An instrument pod hangs on four sprung rods that run right through it. This frame stands just inside one end, supports the skin and passes the rods' side load to it.

Datum: pod centre line, middle of the frame's thickness, y toward the pod's end.
- Rods: 4 mm, at x = ±27, z = 52, rising 3.5° toward the end, and at x = ±52.5, z = -38, rising 4.5°. They are threaded through straight, then press with up to 45 N each. The frame must slide on them as the skin grows in the heat.
- Skin: 117 mm square inside. M3 screws at x = ±12 in roof and floor.
- Seam strips: 14 mm wide in the middle of roof and floor, reaching 1.85 mm in from the skin.
- End plate: M3 screws at (±52, 28) and (±28, -52). Its 90 mm square rib reaches in to y = -2.
- The skin ends, and the end plate's gasket begins, at y = 5.
- 10 a year; air to 40 °C, in full sun.

The rods decide this frame. They cross it at two slopes and must slide, so each bore lies at its own rod's slope and none is clamped. The bores are 4.6 mm, which lets the straight rod through. Only the middle 4 mm guides it; bell mouths on both sides lead the rod in and let it rock. At 45 N the pressure is 45 / (4 × 4) = 2.8 MPa, low for PA12.

Powder printing makes slanted, bell-mouthed bores as easily as straight ones.

The frame is a 117 mm square ring, 10 mm thick, with bars 11 mm wide. Its 95 mm opening clears the end plate's rib by 2.5 mm on each side. The bars are wide enough to hold the rods and the end screws in one ring.

Notches 14.4 mm wide and 2.05 mm deep in roof and floor clear the seam strips. Eight 4 mm holes take heat-set M3 inserts, since screws here are opened for service.

CAD program (FreeCAD, mm):

```python
"""End frame."""

import math

import FreeCAD as App
import Part
from FreeCAD import Vector

TRUSS_W = 54
POD_W = 120
POD_CORNER = 6
SKIN_T = 1.5
SEAM_STRIP_W = 14
SEAM_STRIP_LIP = 1
SEAM_TAPE = 3
SEAM_PLAY = 0.2
UPPER_ROD, LOWER_ROD = (TRUSS_W / 2, 52), (52.5, -38)  # x, z
CRADLE_T, CRADLE_BAR = 10, 11
UPPER_SLOPE, LOWER_SLOPE = 3.5, 4.5  # rising toward the pod's end
CRADLE_BORE = 4.6  # room to thread the straight rod
CRADLE_GRIP, CRADLE_BELL_D = 4, 5.8  # the bell mouths lead the rod in, and let it rock
END_SCREWS = [(s * x, z) for x, z in ((52, 28), (28, -52)) for s in (-1, 1)]
SKIN_SCREW_X = 12
M3_INSERT = (4, 5)  # diameter, length
POD_IN = POD_W / 2 - SKIN_T
CRADLE_WINDOW = POD_IN - CRADLE_BAR
POD_RODS = ((UPPER_ROD, UPPER_SLOPE), (LOWER_ROD, LOWER_SLOPE))


def rounded_block(half, radius):
    """A square block of the frame's thickness, with its corners rounded in the pod's section."""
    block = Part.makeBox(2 * half, CRADLE_T, 2 * half, Vector(-half, -CRADLE_T / 2, -half))
    return block.makeFillet(radius, [e for e in block.Edges if abs(e.CenterOfMass.y) < 1e-6])


def bell_bore(d, grip_l, bell_d, bell_l):
    """The bore for a rod, along z. Its bell mouths keep all edges off the bent rod."""
    r, grip, end = d / 2, grip_l / 2, grip_l / 2 + bell_l
    flare = bell_d / 2 - r
    arc_r = (flare**2 + bell_l**2) / (2 * flare)
    half_angle = math.asin(bell_l / arc_r) / 2
    mid_x = r + arc_r * (1 - math.cos(half_angle))
    mid_z = grip + arc_r * math.sin(half_angle)
    edges = [
        Part.LineSegment(Vector(r, 0, -grip), Vector(r, 0, grip)).toShape(),
        Part.Arc(Vector(r, 0, grip), Vector(mid_x, 0, mid_z), Vector(bell_d / 2, 0, end)).toShape(),
        Part.LineSegment(Vector(bell_d / 2, 0, end), Vector(0, 0, end)).toShape(),
        Part.LineSegment(Vector(0, 0, end), Vector(0, 0, -end)).toShape(),
        Part.LineSegment(Vector(0, 0, -end), Vector(bell_d / 2, 0, -end)).toShape(),
        Part.Arc(Vector(bell_d / 2, 0, -end), Vector(mid_x, 0, -mid_z), Vector(r, 0, -grip)).toShape(),
    ]
    return Part.Face(Part.Wire(edges)).revolve(Vector(0, 0, 0), Vector(0, 0, 1), 360)


def insert_seat(size, place, direction, run_out=1.5):
    """The hole for a heat-set insert, from place into the part along direction."""
    seat = Part.makeCylinder(size[0] / 2, size[1], place, direction)
    return seat.fuse(Part.makeCylinder((size[0] - 0.6) / 2, size[1] + run_out, place, direction))


frame = rounded_block(POD_IN, POD_CORNER - SKIN_T + 0.5)
frame = frame.cut(rounded_block(CRADLE_WINDOW, POD_CORNER - SKIN_T))

# room for the seam strips
seam_w = SEAM_STRIP_W + 2 * SEAM_PLAY
seam_h = SEAM_TAPE - SKIN_T + 2 * SEAM_STRIP_LIP + 3 * SEAM_PLAY
for z in (POD_IN, -POD_IN):
    frame = frame.cut(Part.makeBox(seam_w, CRADLE_T, seam_h, Vector(-seam_w / 2, -CRADLE_T / 2, z - seam_h / 2)))

bore = bell_bore(CRADLE_BORE, CRADLE_GRIP, CRADLE_BELL_D, (CRADLE_T - CRADLE_GRIP) / 2 + 0.3)
for (x, z), slope in POD_RODS:
    for s in (-1, 1):
        place = App.Placement(Vector(s * x, 0, z), App.Rotation(Vector(1, 0, 0), slope - 90))
        frame = frame.cut(bore.transformed(place.toMatrix()))

for side in (-1, 1):
    for s in (-1, 1):
        frame = frame.cut(insert_seat(M3_INSERT, Vector(s * SKIN_SCREW_X, 0, side * POD_IN), Vector(0, 0, -side)))

for x, z in END_SCREWS:
    frame = frame.cut(insert_seat(M3_INSERT, Vector(x, CRADLE_T / 2, z), Vector(0, -1, 0)))

result = frame.removeSplitter()
Part.show(result)
```
